Rotor shaft for a servo motor, 5,000 a year. Stations are in mm rearward from the mounting face.

- Output: 24 k6 from -50 to 0; key 8 x 7 x 40, 4 mm deep, centred at -25; M8 thread in the end.
- Seal collar, 26 bore: 0 to 11.
- Front bearing, 30 bore: 11 to 27.
- Brake hub, 35 bore: 36 to 62; key 10 x 8 x 20 at 49; a 0.5 shim on each side, circlip in front. The brake pulls the hub forward with 220 N.
- Front balance ring: 72 to 77, shrunk on from the rear.
- Rotor core, 40 bore: 77 to 237, on a 6 x 6 x 156 key. Rear balance ring, 40 bore: to 242.
- Rear bearing, 25 bore: 262 to 277.
- Encoder: 12 mm stub from 286 to 301, M4 thread, flat in line with the keys.
- Loads: 95 N m peak, 1,000 N across at -25, 3,000 rpm.

Every bored part must slide on from one end or the other, so the diameters climb from both ends to a 46 mm collar between 62.5 and 72 mm. The brake hub's shim stops against its front, the front balance ring against its rear. That ring has its own 42 mm seat, so it passes the core's 40 mm seat freely.

The output keyway is the weakest section. Taken as a 20 mm round, it sees 16 x 95,000 / (π x 20³) = 60 MPa in shear at peak torque, which C45 carries without hardening.

The shaft is turned from bar, and its seats are ground between 60 degree centres in both ends, so they share one axis. The three keyways and the encoder's flat lie on the same side and are milled in one clamping. That also fixes the encoder's angle to the rotor.

The circlip's groove is 33 mm across, and its front flank takes the brake's pull.

CAD program (CadQuery, mm):

```python
"""Shaft."""

import math
import cadquery as cq

LEAD = 0.5                       # lead-in chamfers
FRONT_BEARING, FRONT_BEARING_Z = (30, 62, 16), 11    # 6206: bore, outside, width
REAR_Z = 277
REAR_BEARING = (25, 52, 15)                     # 6205
STACK_Z = 77
STACK_L = 160
STACK_END = STACK_Z + STACK_L
SHAFT_D = 24
SHAFT_L = 50
KEY, KEY_Z, KEY_DEPTH, KEY_GRIP = (8, 7, 40), -25, 4, 0.02    # keyways P9
END_TAP, CENTRE_D, STUB_CENTRE_D = (8, 19, 25), 12.2, 6.7    # 60 degree centres at both ends
COLLAR_BORE = 26
PRESS = 0.04
CORE_BORE = 40
CORE_KEY = (6, 6, 156)
CORE_KEY_DEPTH = 3.5
BALANCE_T = 5
FRONT_RING_SEAT = 42                            # the front balance ring passes the core's seat freely
SHOULDER_D, REAR_SHOULDER_D, STUB_SHOULDER_D = 46, 31, 18
STUB_D, STUB_Z, SHAFT_END, STUB_TAP = 12, 286, 301, (4, 11, 14)
STUB_FLAT, STUB_FLAT_Z = 5, 293                 # in line with the keys, it clocks the encoder to the magnets
BRAKE_Z = FRONT_BEARING_Z + FRONT_BEARING[2]
HUB_BORE = 35
HUB_Z = 36
HUB_END = 62
HUB_KEY, HUB_KEY_Z, HUB_KEY_DEPTH, HUB_PRESS = (10, 8, 20), 49, 5, 0.02    # DIN 6885 A
SHIM_T, CLIP_T, CLIP_GROOVE_D, CLIP_GROOVE_W = 0.5, 1.5, 33, 1.6    # DIN 988 and DIN 471
CLIP_Z = HUB_Z - SHIM_T          # the shims on either side of the hub are picked in steps of 0.1 to set the gap
CLIP_GROOVE_Z = CLIP_Z - CLIP_T  # the clip bears on the groove's front flank, against the brake's pull
SHAFT_STEPS = [
    (SHAFT_D, 0),
    (COLLAR_BORE + PRESS, FRONT_BEARING_Z + LEAD),
    (FRONT_BEARING[0] + 0.01, BRAKE_Z),
    (HUB_BORE + HUB_PRESS, HUB_END + SHIM_T),
    (SHOULDER_D, STACK_Z - BALANCE_T),
    (FRONT_RING_SEAT, STACK_Z - LEAD),
    (CORE_BORE, STACK_END + BALANCE_T + 2),
    (REAR_SHOULDER_D, REAR_Z - REAR_BEARING[2]),
    (REAR_BEARING[0] + 0.01, REAR_Z + LEAD),
    (STUB_SHOULDER_D, STUB_Z),
    (STUB_D - 0.02, SHAFT_END),
]
PITCH = {3: 0.5, 4: 0.7, 5: 0.8, 6: 1.0, 8: 1.25}


def lean(height, angle):
    return height * math.tan(math.radians(angle))


def turned(corners):
    """A solid turned about Z from a half section through corners (r, z)."""
    return cq.Workplane("XZ").polyline(corners).close().revolve(360, (0, 0, 0), (0, 1, 0))


def tapped_hole(tap):
    """A blind tapped hole that enters at z = 0 and runs down, with its drill's point."""
    size, thread, depth = tap
    core = (size - PITCH[size]) / 2
    return turned([(0, 0), (size / 2, 0), (size / 2, -thread), (core, -thread), (core, -depth),
                   (0, -depth - lean(core, 20))])


def shaft_profile():
    """Corners (r, z) from the output end to the encoder's stub, with a chamfer on every outer edge."""
    corners, z, before = [], -SHAFT_L, 0
    for (d, end), after in zip(SHAFT_STEPS, [d for d, _ in SHAFT_STEPS[1:]] + [0]):
        r, rise, fall = d / 2, min(LEAD, (d - before) / 5), min(LEAD, (d - after) / 5)
        rise, fall = (math.floor(10 * size) / 10 for size in (rise, fall))
        corners += [(r - rise, z), (r, z + rise)] if d > before else [(r, z)]
        corners += [(r, end - fall), (r - fall, end)] if d > after else [(r, end)]
        z, before = end, d
    return corners


KEYWAYS = [(KEY[0] - KEY_GRIP, KEY[2], KEY_Z, SHAFT_D / 2 - KEY_DEPTH),
           (HUB_KEY[0] - KEY_GRIP, HUB_KEY[2], HUB_KEY_Z, HUB_BORE / 2 - HUB_KEY_DEPTH),
           (CORE_KEY[0] - KEY_GRIP, CORE_KEY[2], STACK_Z + STACK_L / 2, CORE_BORE / 2 - CORE_KEY_DEPTH)]
CENTRE_TIPS = (lean(CENTRE_D / 2, 60) - SHAFT_L, SHAFT_END - lean(STUB_CENTRE_D / 2, 60))

part = turned([(0, CENTRE_TIPS[0]), (CENTRE_D / 2, -SHAFT_L), *shaft_profile(), (STUB_CENTRE_D / 2, SHAFT_END),
               (0, CENTRE_TIPS[1])])
part = part.cut(
    cq.Workplane("XY", origin=(0, 0, CLIP_GROOVE_Z))
    .circle(SHOULDER_D / 2).circle(CLIP_GROOVE_D / 2).extrude(CLIP_GROOVE_W)
)
for width, length, middle, floor in KEYWAYS:
    part = part.cut(
        cq.Workplane("YZ", origin=(floor, 0, middle)).slot2D(length, width, 90).extrude(SHOULDER_D / 2)
    )
part = part.cut(tapped_hole(END_TAP).rotate((0, 0, 0), (1, 0, 0), 180).translate((0, 0, -SHAFT_L)))
part = part.cut(tapped_hole(STUB_TAP).translate((0, 0, SHAFT_END)))
part = part.cut(
    cq.Workplane("XY", origin=(STUB_FLAT, 0, STUB_FLAT_Z))
    .box(STUB_D, STUB_D, SHAFT_END - STUB_FLAT_Z, centered=(False, True, False))
)

result = part
```
